One shape should serve as both jaws of a grabber, left and right. Datum: its pivot, jaw open; x back, y away from the pole's axis, in mm. The axis is at y −28.

It turns on a 6.8 mm boss in a chamber 15.6 high, in the pole's head. The chamber's floor and roof are 2.2 thick and end in round ears of about 6 mm radius about the pivot; its side wall begins at x 8. A 4 mm steel pin at (6, −16) moves straight back by 8.7 and must swing the jaw shut by 28°. The pin is held in two cheeks 5.2 apart, and your jaw reaches in between them. When shut, the two jaws meet on the axis, 86.5 ahead of the pivots, and must pinch a coin on the floor there. Open, the tips should stand at least 35 from the axis.

A soft lining will be moulded over the whole gripping side and must not peel off. At worst the pin presses with 260 N and the tip with 60 N. It may get wet. We need 400,000 a year.

The pin's 260 N settles the material: 30% glass-filled nylon, injection moulded along the pivot. The shape is the same above and below its middle plane, so one jaw turned over makes the other.

A 5 mm thick arm reaches between the cheeks. Its slot is laid so that 8.7 mm of pin travel turns the jaw by 28°. The pin pulls on the rail behind the slot, so that rail is about 7 mm deep. Taken as a cantilever with the load 5.4 mm out, it sees 260 × 5.4/(5 × 6.9²/6) = 35 MPa, before any concentration at the slot's end. The rail in front thins to about 2.4 mm at its far end, as it only opens the jaw.

The finger bows outward to leave room for round things. A side core cuts back its gripping face for the lining, with two tapered slots that key it and core out the thick finger. As the core must draw out of them, the slots have no undercut, and at the tip only the bond keeps the lining from peeling. So the lining must be a TPE grade made to bond to this nylon. The end falls back by 5° from the meeting edge when shut, so that this edge touches the floor first.

The part in FreeCAD (millimetres):

```python
"""Jaw, open, with its pivot at the origin.

The pin is drawn back by a cable, which runs through the pole, bends over the flared mouth of a sleeve at its rear end
and hooks into a trigger. The sizes of sleeve and trigger serve only to work out the pin's travel, STROKE.
"""

from math import acos, atan2, cos, degrees, pi, radians, sin, sqrt, tan
import FreeCAD as App
import Part
from FreeCAD import Vector

DRAFT, RIB_DRAFT = 1, 0.6
SLOPE = tan(radians(DRAFT))
RIB_SLOPE = tan(radians(RIB_DRAFT))
WALL = 2.2
PLAY = 0.2
JOURNAL_BORE = 7  # the jaw turns on the 6.8 mm boss
CABLE_D = 1.5
TUBE_X = 79
TUBE_L = 510
HEAD_H = 20
SHOULDER = Vector(8, 37)
PIVOT_Y = 28
EAR_R = 6
FLOOR = HEAD_H / 2 - WALL
FINGER = [(-91, 16, 23.5, 3.5, -0.5), (-85, 14.5, 24.5, 9, -0.5), (-77, 14.5, 26, 12, 2), (-68, 15.5, 27.5, 13, 5),
          (-58, 17, 30, 13, 6.5), (-48, 19, 33, 12.5, 6.5), (-38, 19.5, 34.5, 12, 6.5), (-28, 17.5, 35, 11.5, 5.5),
          (-18, 12, 32.5, 11, 2.5), (-9, 4, 27, 11, -0.5), (0, 1.5, 19, 10.5, -1), (9, 2, 7.5, 10, -1)]
TIP_REACH, TIP_RELIEF = 86.5, 5  # of the shut jaws: their ends fall back by this angle from where the linings meet
BOND = [(-93, 19.5), (-72, 22.5), (-57, 25.5), (-42, 28.5), (-32, 27), (-22, 21), (-7.5, 4)]  # where the lining meets the jaw
KEY_FLOOR = [(-82, 20), (-70, 23.5), (-55, 27.5), (-38, 31), (-20, 29), (-8, 21.5), (3.5, 9)]  # slots that key the lining
KEY_Z, KEY_W, KEY_ANGLE = 3.2, 3.2, 20
RELIEF_X, RELIEF_Y = 3, 7  # parts the shoulder from the hub
ARM_T, ARM_R, RAIL, JAW_SWING = 5, 4.5, 7, 28  # the drive pin pulls on the rail behind the arm's slot
PIN_X = 6
PIN_Y = 12
PIN_D = 4
OVERTRAVEL = 1.2
COLLAR_X = 532
COLLAR_L = 26
SLEEVE_HOLE, BELL_R, BELL_L = 7.8, 30, 10  # the sleeve's mouth flares, and steers the cable to the trigger
FLANGE_T = 3.5
HANDLE_X = COLLAR_X + COLLAR_L
FLANGE_X = TUBE_X + TUBE_L - HANDLE_X
BELL_AT, WRAP_R = Vector(FLANGE_X + FLANGE_T - BELL_L, -SLEEVE_HOLE / 2 - BELL_R), BELL_R + CABLE_D / 2
TRIGGER_AT = Vector(69, 0)
TRIGGER_SWING = 33  # shuts the jaws; 12 degrees more, or 3 mm of cable, are left for stretch and tolerances
HOOK = Vector(-11, -11)
UP = Vector(0, 0, 1)


def turned(v, angle):
    """A vector turned about the z axis."""
    c, s = cos(radians(angle)), sin(radians(angle))
    return Vector(c * v.x - s * v.y, s * v.x + c * v.y, v.z)


def cable_wrap(swing):
    """How far the cable bends in the sleeve's mouth, and its length from the throat to the hook."""
    span = TRIGGER_AT + turned(HOOK, swing) - BELL_AT
    wrap = pi / 2 - atan2(span.y, span.x) - acos(WRAP_R / span.Length)
    return wrap, wrap * WRAP_R + sqrt(span.Length**2 - WRAP_R**2)


TAIL, TAIL_SHUT = cable_wrap(0)[1], cable_wrap(TRIGGER_SWING)[1]
STROKE = TAIL_SHUT - TAIL
SLOT_OPEN = Vector(PIN_X, PIN_Y - PIVOT_Y)
SLOT_SHUT = turned(SLOT_OPEN + Vector(STROKE, 0), -JAW_SWING)
SLOT_WAY = (SLOT_SHUT - SLOT_OPEN).normalize()


def arch(x, a, b, base, height, full):
    """A bow from a to b: half an ellipse if full is 1/3, squarer if it is more."""
    top = base + height * (1 + 1 / (3 * full))
    bow = Part.BezierCurve()
    bow.setPoles([Vector(x, y, z) for z, y in [(a, base), (a, top), (b, top), (b, base)]])
    bow.setWeight(2, full)
    bow.setWeight(3, full)
    return bow.toShape()


def finger_section(x, rim, back, half, hollow):
    """The outline of the finger at x."""
    lip, face = half * 5 / 6, rim - half / 6
    bend = half / 6 * sqrt(0.5)
    flank = [(lip, face), (0.7 * lip, face), (lip, face + 1.6 * hollow)]
    flank += [(-z, y) for z, y in flank[::-1]]
    grip = Part.BezierCurve()
    grip.setPoles([Vector(x, y, z) for z, y in flank])
    return Part.Wire([
        arch(x, -half, half, rim, back - rim, 2),
        Part.Arc(Vector(x, rim, half), Vector(x, rim - bend, lip + bend), Vector(x, face, lip)).toShape(),
        grip.toShape(),
        Part.Arc(Vector(x, face, -lip), Vector(x, rim - bend, -lip - bend), Vector(x, rim, -half)).toShape(),
    ])


def ahead(point, normal):
    """All that lies ahead of a plane."""
    block = Part.makeBox(500, 500, 250, Vector(-250, -250, 0))
    block.Placement = App.Placement(point, App.Rotation(UP, normal))
    return block


def beside(curve):
    """All that lies on the gripping side of a curve along the jaw."""
    points = [Vector(*p) for p in curve]
    way = turned(Vector(-150, 0), KEY_ANGLE)
    near = way + points[0]
    far = turned(way, 2 * DRAFT) + points[-1]
    spline = Part.BSplineCurve()
    spline.interpolate(points)
    sides = Part.makePolygon([points[-1], far, near, points[0]]).Edges
    face = Part.Face(Part.Wire([spline.toShape()] + sides))
    return face.extrude(UP * HEAD_H).fuse(face.extrude(UP * -HEAD_H))


def rim_profile(p, out, r, height, draft):
    """Half the upright section of a round at p, widest at z = 0 if draft is positive."""
    end_r = r - height * tan(radians(draft))
    top, bottom = p + UP * height, p - UP * height
    return Part.Face(Part.makePolygon([top, top + out * end_r, p + out * r, bottom + out * end_r, bottom, top]))


def drafted_round(r, height, draft):
    """A round on the z axis, drafted both ways from z = 0."""
    return rim_profile(Vector(), turned(Vector(1, 0), 120), r, height, draft).revolve(Vector(), UP, 360)


def drafted_plate(corners, r, height, draft):
    """A convex outline, given counterclockwise and widened by r, drafted both ways from z = 0."""
    pieces = []
    if len(corners) > 2:
        core = Part.Face(Part.makePolygon(corners + corners[:1]))
        pieces.append(core.extrude(UP * (2 * height)).translated(UP * -height))
    ways = [q - p for p, q in zip(corners, corners[1:] + corners[:1])]
    for p, way, next_way in zip(corners, ways, ways[1:] + ways[:1]):
        profile = rim_profile(p, turned(way, -90).normalize(), r, height, draft)
        pieces.append(profile.extrude(way))
        pieces.append(profile.translated(way).revolve(p + way, UP, degrees(way.getAngle(next_way))))
    return pieces[0].multiFuse(pieces[1:]).removeSplitter()


jaw = Part.makeLoft([finger_section(*section) for section in FINGER], True, False, False, 8)

# the linings meet flat on the pole's axis, right up to the foremost edge
tip = turned(Vector(-TIP_REACH, -PIVOT_Y), -JAW_SWING)
jaw = jaw.common(ahead(tip, turned(Vector(0, 1), -JAW_SWING)))

ear_w = 2 * EAR_R + 4 * PLAY
recess = drafted_plate([Vector(0, 0), Vector(2 * EAR_R, 0)], ear_w / 2, HEAD_H, 0)
for side in (1, -1):  # end face, shoulder, and recess for the head's ear
    jaw = jaw.common(ahead(tip, turned(Vector(1, 0, -side * SLOPE), -JAW_SWING - TIP_RELIEF)))
    jaw = jaw.common(ahead(Vector(SHOULDER.x - PLAY, 0, 0), Vector(-1, 0, -side * SLOPE)))
    jaw = jaw.cut(recess.translated(UP * (side * (FLOOR - PLAY + HEAD_H))))

# relief
left, right = RELIEF_X + 1, RELIEF_X + 2 * EAR_R - 1
relief_y = RELIEF_Y - 1
relief = [Vector(left, -relief_y), Vector(right, -relief_y), Vector(right, relief_y), Vector(left, relief_y)]
jaw = jaw.cut(drafted_plate(relief, 1, HEAD_H, -DRAFT))

# hub
jaw = jaw.fuse(drafted_round(EAR_R, FLOOR - PLAY, DRAFT))

# the slotted arm lies between the slider's cheeks
near, far = SLOT_OPEN - SLOT_WAY * (2 * PLAY), SLOT_SHUT + SLOT_WAY * OVERTRAVEL
heel = Vector(PIN_D / 2 + RAIL - ARM_R, 0)
outline = [heel * (-1 / 3), far, far + heel, SLOT_OPEN + heel, heel]
arm = drafted_plate(outline, ARM_R, ARM_T / 2, DRAFT)
arm = arm.common(ahead(Vector(-4, 0, 0), Vector(1, -1, 0)))  # ends within the hub
jaw = jaw.fuse(arm)
jaw = jaw.cut(drafted_plate([near, far], (PIN_D + PLAY) / 2, ARM_T / 2, -DRAFT))

jaw = jaw.cut(drafted_round(JOURNAL_BORE / 2, FLOOR, -RIB_DRAFT))

# two tapered slots in the jaw, and all in front of its face
reach = -BOND[0][0]
wide, narrow = KEY_W / 2 + reach * RIB_SLOPE, KEY_W / 2 - 2 * EAR_R * RIB_SLOPE
keys = []
for z in (KEY_Z, -KEY_Z):
    key = Part.Face(Part.makePolygon([
        Vector(-reach, -reach, z - wide),
        Vector(2 * EAR_R, -reach, z - narrow),
        Vector(2 * EAR_R, -reach, z + narrow),
        Vector(-reach, -reach, z + wide),
        Vector(-reach, -reach, z - wide),
    ])).extrude(Vector(0, 2 * reach, 0))
    keys.append(key.rotated(Vector(), UP, KEY_ANGLE).common(beside(KEY_FLOOR)))

result = jaw.cut(beside(BOND))
for key in keys:
    result = result.cut(key)
result = result.removeSplitter()
Part.show(result)
```
